We need a small two-stud building plate, 600,000 a year, twelve in each toy quadcopter kit. Most are for stacking and free building, but one has a harder job: it stops the battery cell from sliding into its own leads.

Take the middle of the underside as datum, x lengthwise.

- Grid 8 mm; studs 4.8 mm across and 2.8 mm high; 4 mm from one layer to the next.
- As the stop, it sits on a stud at x = 4 and plugs into the frame's socket straight above. Its other stud, at x = -4, stands free, and the cell's end comes up against it at x = -6.4.
- In a fall the cell pushes that stud sideways with 48 N, anywhere up its height.
- Neighbours on the grid leave it 16 x 8 mm.
- Fingers must part the pieces: 3 to 12 N a stud.

The free stud and the body that carries it are what could break. The stud is cored from below to 2.6 mm, which keeps its wall at 1.1 mm and prevents sink marks. That ring has a section modulus of 9.9 mm³. With all 48 N at its tip, 48 x 2.8/9.9 = 14 MPa, about a third of what ABS bears.

The body between the studs works harder. It is a channel with a 1 mm roof and two walls of 1.05 x 3 mm: 14.1 mm² in all, with its centroid 2.6 mm above the underside and a section modulus of 7.4 mm³ at the lower rim. The push at the stud's tip acts 4.2 mm above that centroid, so it bends the rim with 48 x 4.2/7.4 = 27 MPa. Less the 48/14.1 = 3 MPa by which it also compresses the body, 24 MPa of tension is left, over half of what ABS bears. It holds, but the body would give before the stud.

Injection moulding in ABS gives the repeatable grip and the low piece price that 600,000 a year call for. The body is 15.8 x 7.8 x 4 mm, so neighbours on the grid don't bind.

In the socket, ribs on 1.05 mm walls grip each stud by 0.05 mm. A stud touches them only with its lowest 1 mm; above that it tapers, so it enters easily and the force comes at the end of the push. One hollow pin in the middle locates the studs without gripping.

The gate sits in a 0.3 mm dimple in one stud's top. Its pip ends flush with the stud, so it can't hold two plates apart.

The model, in build123d:

```python
"""Plate 1x2."""

from build123d import *

PITCH = 8
PLAY = 0.2                      # a plate is this much shorter than its cells
PLATE_W = PITCH - PLAY
PLATE_H = 4
STUD_D, STUD_H, STUD_EDGE = 4.8, 2.8, 0.3
STUD_LAND, STUD_RELIEF = 1, 0.1         # a stud grips with its foot, at the socket's mouth, where the walls give most
SOCKET_W, SOCKET_DEPTH = 5.7, 3         # its thin walls are the springs that press the ribs on a stud
GRIP_RIB_T, GRIP_RIB_L = 0.9, 2.8
GRIP = 0.05                     # interference of a stud between a socket's ribs
STUD_PLAY = 0.05                # pins and end ribs only locate a stud, so that errors of pitch add no force
PIN_D, PIN_BORE = PITCH - STUD_D - STUD_PLAY, 1.3
STUD_CORE_D, STUD_CORE_H = 2.6, 2.6     # studs are cored from below
DIMPLE_D, DIMPLE_DEPTH, GATE_D = 2.2, 0.3, 1.1
DRAFT = 0.6
UP = (Align.CENTER, Align.CENTER, Align.MIN)


def cells(count, start=None):
    """Stud centres along x, about the origin unless a start is given."""
    first = -(count - 1) * PITCH / 2 if start is None else start
    return [(first + k * PITCH, 0) for k in range(count)]


def drafted(length, width, height, z=0, angle=DRAFT):
    """A block that stands at z and narrows upward."""
    with BuildPart(mode=Mode.PRIVATE) as block:
        with BuildSketch(Plane.XY.offset(z)):
            Rectangle(length, width)
        extrude(amount=height)
        draft(block.faces().filter_by(Plane.XY, reverse=True), Plane.XY.offset(z), angle)
    return block.part


def stud(dimple=False):
    """One stud on z = 0. A gated stud has a dimple with the gate's pip in it."""
    with BuildPart(mode=Mode.PRIVATE) as part:
        with BuildSketch(Plane.XZ):
            Polygon((0, 0), (STUD_D / 2, 0), (STUD_D / 2, STUD_LAND), (STUD_D / 2 - STUD_RELIEF, STUD_H), (0, STUD_H), align=None)
        revolve(axis=Axis.Z)
        chamfer(part.edges().filter_by(GeomType.CIRCLE).sort_by(Axis.Z)[-1], STUD_EDGE)
        if dimple:
            with BuildSketch(Plane.XY.offset(STUD_H)):
                Circle(DIMPLE_D / 2)
                Circle(GATE_D / 2, mode=Mode.SUBTRACT)
            extrude(amount=-DIMPLE_DEPTH, mode=Mode.SUBTRACT)
    return part.part


def facing(spots, *angles):
    """Places on stud centres, with x pointing each of those ways."""
    return [Location((x, y, 0), angle) for x, y in spots for angle in angles]


def ribbed(plan, gripping, locating):
    """A socket's plan with its round-nosed ribs. Each stands on the x axis of its place and points at the stud there."""
    with BuildSketch(mode=Mode.PRIVATE) as socket:
        add(plan)
        for places, across in ((gripping, STUD_D - GRIP), (locating, STUD_D + STUD_PLAY)):
            with Locations(*[at * Pos((across + GRIP_RIB_L) / 2, 0) for at in places]):
                SlotOverall(GRIP_RIB_L, GRIP_RIB_T, mode=Mode.SUBTRACT)
    return socket.sketch


def studded(blank, socket, studs, pins, gates, z=0):
    """Gives a blank, whose underside is at z, its socket, pins and cored studs."""
    with BuildPart(mode=Mode.PRIVATE) as part:
        add(blank)
        extrude(socket.moved(Pos(0, 0, z)), amount=SOCKET_DEPTH, dir=(0, 0, 1), mode=Mode.SUBTRACT)
        with BuildSketch(Plane.XY.offset(z)):
            with Locations(*pins):
                Circle(PIN_D / 2)
                Circle(PIN_BORE / 2, mode=Mode.SUBTRACT)
        extrude(amount=SOCKET_DEPTH)
        for spots, shape in (([s for s in studs if s not in gates], stud()), (gates, stud(dimple=True))):
            with Locations(*[(x, y, z + PLATE_H) for x, y in spots]):
                add(shape)
        with Locations(*[(x, y, z + SOCKET_DEPTH) for x, y in studs]):
            Cone(STUD_CORE_D / 2, STUD_CORE_D / 2 - 0.1, STUD_CORE_H, align=UP, mode=Mode.SUBTRACT)
    return part.part


def plate_gate(count, smooth=False):
    """The stud that carries a plate's gate."""
    return cells(count)[-1 if smooth else 1 if count > 2 else 0]


count = 2
smooth = False

blank = drafted(count * PITCH - PLAY, PLATE_W, PLATE_H)
with BuildSketch() as plan:
    Rectangle((count - 1) * PITCH + SOCKET_W, SOCKET_W)
row = cells(count)
socket = ribbed(plan.sketch, facing(row, 90, -90), facing(row[:1], 180) + facing(row[-1:], 0))

result = studded(blank, socket, row[::count - 1 if smooth else 1], cells(count - 1), [plate_gate(count, smooth)])
```
